- Job: the closed beam of a small belt driven linear unit. It carries the guide rail and hides the belt.
- Outside 60 x 60 mm, 366 mm long. Heights below are from the underside, widths are centred.
- Rail: 15 mm wide, underside at 18 mm. Six M4 x 16 screws at 60 mm pitch go into a loose steel bar, 10 x 4 mm, whose top is at 16 mm.
- Returning belt: 25 mm wide, between 4.7 and 8.5 mm high.
- Moving carriage: 36.4 mm wide up to 48 mm, 40 mm wide from 48 to 56.4 mm, and a 17 mm neck out through the top.
- A steel strip 31 mm wide closes the top at 60 mm, held by magnetic tape 4 x 1 mm on each side. Carriage lips run beside it, 16.4 to 20 mm from the middle and down to 59.5 mm.
- End plates: M4 screws at ±22.5 / 42 and ±19 / 14.5 mm; 4 mm dowels at ±10 / 14 mm.
- Customers' M5 square nuts, 8 x 2.7 mm, at 11 mm height on both sides.
- 500 a year; dry, dusty shops.

One constant section has to hold a rail, a belt chamber and nut slots, so I extrude it in 6063-T6, saw it and anodise it.

The inside is 38 mm wide low down and 42 mm higher up, which leaves the carriage 0.8 to 1 mm a side. The top opening is 20 mm, 1.5 mm clear of the neck. Below the rail a 28 x 6.8 mm chamber takes the belt, with 0.8 mm over its teeth.

An extruded face is not true enough for a rail. Its seat is left 0.3 mm full and milled to 15.1 mm wide, and the rail is pushed against one wall. The rail screws pull a steel bar up against two 2 mm lips, so no thread is cut in thin aluminium.

Beside the opening a channel 9 mm wide and 1 mm deep takes both the magnetic tape and the carriage's lips. The end screws use extruded ports, tapped M4 to 14 mm; only the dowel holes are drilled and reamed.

The part in CadQuery (millimetres):

```python
"""Belt body."""

import itertools
import math
import cadquery as cq


def both(*values):
    return [side * value for value in values for side in (-1, 1)]


def grid(*axes):
    return list(itertools.product(*[axis if isinstance(axis, (list, tuple)) else [axis] for axis in axes]))


PITCH = {2: 0.4, 2.5: 0.45, 3: 0.5, 4: 0.7, 5: 0.8, 6: 1}  # ISO 261 coarse threads
SQUARE_NUT = {4: (7, 2.2), 5: (8, 2.7), 6: (10, 3.2)}  # DIN 562, side and thickness; the bodies' slots take them
DIE_RADIUS = 0.4  # on an extrusion's corners that have no radius of their own
DOWEL_GRIP = 0.015  # P7, in the piece that keeps the pin
RAIL_PLAY = 0.1  # in its seat
TIP_ROOM = 0.8  # under the rail screws
CHAMBER_R = 1.5
PROFILE_PLAY = 0.3  # a side, where one profile lies in another
FACING = 0.3  # stock on the seats of an extrusion


class Belt:
    """Size 60 unit with a toothed belt."""

    # body
    width, height, length = 60, 60, 366
    corners = (1, 2)  # lower and upper radius
    slots = [(11, 6, 1.8, 5)]  # height, mouth, lip, and the thread of its square nuts
    opening = 20
    recess = (11.5, 20.5, 1)  # from, to and depth of the channel beside the opening
    room = [(19, 19, 1), (19, 47), (21, 47), (21, 57.2, 1), (opening / 2, 57.2)]  # half the inside
    chambers = [(24.5, 28.5, 7, 18), (25.5, 52, 5, 10), (0, 5.9, 28, 6.8), (19.5, 6, 6, 7)]  # y, z, width, height; the belt returns in the middle one
    ports = grid(both(22.5), 42) + grid(both(19), 14.5)
    port_screw, port_depth = (4, 16), 14
    body_dowels, body_dowel = grid(both(10), 14), (4, 12)
    # guide, size 15
    seat = 18
    rail = (15, 15, 11)  # width, height, waist
    rail_hole, rail_screw = (4.5, 7.5, 5.3), (4, 16)
    bar, bar_nose, bar_top = (10, 4), (4, 0), 16  # width and height of the threaded bar, and of its part in the slot's mouth


def core_d(size):
    return round(size - PITCH[size], 2)


def dowel_depth(dowel):
    return dowel[1] / 2 + 1


def mirrored(half):
    """The right half of an outline, and its left half after it."""
    return half + [(-x, *rest) for x, *rest in half[::-1] if x]


def profile(corners, radius=0):
    """A polygon with rounded square corners, across the length; a corner's third number is its own radius."""
    points = [cq.Vector(*corner[:2]) for corner in corners]
    outline = cq.Workplane("YZ")
    for k, (point, corner) in enumerate(zip(points, corners)):
        r = corner[2] if len(corner) > 2 else radius
        back, on = (points[k - 1] - point).normalized(), (points[(k + 1) % len(points)] - point).normalized()
        start, end = point + back * r, point + on * r
        middle = point + (back + on) * (r * (1 - math.sqrt(0.5)))
        outline = outline.lineTo(start.x, start.y) if k else outline.moveTo(start.x, start.y)
        if r:
            outline = outline.threePointArc((middle.x, middle.y), (end.x, end.y))
    return outline.close()


def t_slot(mouth, lip, chamber, depth):
    """Half a T-slot as (across, depth), from the face inward."""
    return [(mouth / 2, 0), (mouth / 2, lip), (chamber / 2, lip), (chamber / 2, depth)]


def rail_screw_z(u):
    return u.seat + u.rail[1] - u.rail_hole[2]


def slot_chamber(lip, nut):
    """Width of a body's slot behind its lips, and its depth from the face."""
    side, thick = SQUARE_NUT[nut]
    return side + 2 * PROFILE_PLAY, lip + thick + 2 * DIE_RADIUS


def body_outline(u):
    w, (inner, outer, deep) = u.width / 2, u.recess
    floor, rail = u.room[0][1], u.rail[0] / 2 - FACING
    mouth, bar, bar_floor = u.bar_nose[0] / 2 + PROFILE_PLAY, u.bar[0] / 2 + PROFILE_PLAY, rail_screw_z(u) - u.rail_screw[1] - TIP_ROOM
    half = [(w, 0, u.corners[0])]
    for z, slot_mouth, lip, nut in u.slots:
        half += [(w - depth, z - a) for a, depth in mirrored(t_slot(slot_mouth, lip, *slot_chamber(lip, nut)))]
    half += [(w, u.height, u.corners[1]), (outer, u.height), (outer, u.height - deep), (inner, u.height - deep, 0), (inner, u.height), (u.opening / 2, u.height)]
    half += u.room[::-1] + [(rail, floor, 0), (rail, u.seat + FACING, 0), (mouth, u.seat + FACING), (mouth, u.bar_top), (bar, u.bar_top, 0.2), (bar, bar_floor)]
    return profile(mirrored(half), DIE_RADIUS)


def rail_seat(u):
    """Its two walls; the rail is pushed against the second, which is on the side of the core's datum edge."""
    return -u.rail[0] / 2 - RAIL_PLAY, u.rail[0] / 2


u = Belt

# extrusion
body = body_outline(u).extrude(u.length / 2, both=True)
for y, z, wide, high in u.chambers:
    chamber = cq.Workplane("XY").box(u.length, wide, high).edges("|X").fillet(CHAMBER_R)
    for place in grid(0, both(y) if y else 0, z):
        body = body.cut(chamber.translate(place))
body = body.cut(
    cq.Workplane("YZ").pushPoints(u.ports).circle(core_d(u.port_screw[0]) / 2).extrude(u.length / 2, both=True)
)

# rail seat
body = body.cut(
    cq.Workplane("XY", origin=(0, sum(rail_seat(u)) / 2, u.seat))
    .box(u.length, u.rail[0] + RAIL_PLAY, u.rail[1], centered=(True, True, False))
)

# threads and dowel holes in both ends
for side in (-1, 1):
    end = cq.Workplane("YZ", origin=(side * u.length / 2, 0, 0))
    body = body.cut(end.pushPoints(u.ports).circle(u.port_screw[0] / 2).extrude(-side * u.port_depth))
    body = body.cut(
        end.pushPoints(u.body_dowels)
        .circle((u.body_dowel[0] - DOWEL_GRIP) / 2)
        .extrude(-side * dowel_depth(u.body_dowel))
    )

result = body
```
